- One side of a square block that holds the end of a muscle bundle. The plates lie flat on a film ribbon while the grown strips are fitted, then fold up round a core.
- Datum: the centre of the plate's outer face.
- Folded block: 8 mm long and 9.5 mm square. A plate of the same thickness, 1 mm, joins at each long edge at 90°. The ribbon, 2 mm wide, is bonded across the outer face at mid-length, dry, before any tissue is in, and folds at 0.3 mm radius.
- Two muscle strips, each 2.3 mm wide, hang on anchors on the inner face. Each anchor has a peg 1.015 mm thick and 1 mm long at mid-length, which must hold by itself until the block is closed; the core then keeps it in.
- A rod 1.315 mm thick passes through on the centre line, 2.5 mm from mid-length, and must be gripped. In half the blocks it lies toward the other end.
- The bundle pulls 10 mN at most, about half of it through this plate.
- Culture medium, no adhesive once tissue is in. No bare resin may meet the medium: plate and anchors are washed, fully cured and then sealed all over with 2 µm of parylene C. The rod is acetal and stays uncoated.
- 50 a year.

Anchors and rod are held by fit, so the holes matter most. The plate is printed in resin with its holes 0.02 mm small, and they are then reamed: 1.0 mm for the pegs and 1.3 mm for the rod. Each fit is 0.015 mm tight before coating. The parylene narrows each hole by 0.004 mm and thickens each peg by as much, which makes the fit 0.019 mm at the rod and 0.023 mm at the pegs. The 1 mm thickness gives the pegs their full length of grip.

The peg holes lie 1.25 mm either side of the centre line. At that 2.5 mm pitch, strips 2.3 mm wide keep 0.2 mm between them for the medium.

There are two rod holes, 2.5 mm either side of mid-length, so the same plate serves both ends of a bundle. At least 1.6 mm of resin remains between a rod hole and a peg hole.

Both long edges are set back 0.3 mm at the outer face, which gives the film its fold. Above that they are mitred at 45°, so the flat sheet closes into a square block.

The model, in build123d:

```python
"""Holder far plate."""

from build123d import *

DRILL_STOCK = 0.02  # drilled and reamed holes are printed so much smaller
BLOCK, BLOCK_L, PLATE_T = 9.5, 8, 1
FOLD_R = 0.3  # leaves 0.47 between the segments of the flat sheet
PEG_D = 1
ROD_X = 2.5
FAR_HOLE_D = 1.3
PLATES = {"bottom": (0, [0.75]), "far": (90, [-1.25, 1.25]), "top": (180, [-1.5, 1]), "near": (270, [-2.5, 0, 2.5])}
y0 = -BLOCK / 2
y1 = BLOCK / 2
mitres = (True, True)
pegs = PLATES["far"][1]
rod_hole = FAR_HOLE_D

def edge(y, way, mitred):
    if mitred:
        return [(y + way * FOLD_R, 0), (y + way * FOLD_R, FOLD_R), (y + way * PLATE_T, PLATE_T)]
    return [(y, 0), (y, PLATE_T)]

with BuildPart() as plate:
    with BuildSketch(Plane.YZ):
        Polygon(*edge(y1, -1, mitres[1]), *edge(y0, 1, mitres[0])[::-1], align=None)
    extrude(amount=BLOCK_L / 2, both=True)
    for y in pegs:
        with Locations((0, y, PLATE_T)):
            Hole((PEG_D - DRILL_STOCK) / 2, PLATE_T)
    if rod_hole:
        with Locations((-ROD_X, 0, PLATE_T), (ROD_X, 0, PLATE_T)):
            Hole((rod_hole - DRILL_STOCK) / 2, PLATE_T)

result = plate.part
```
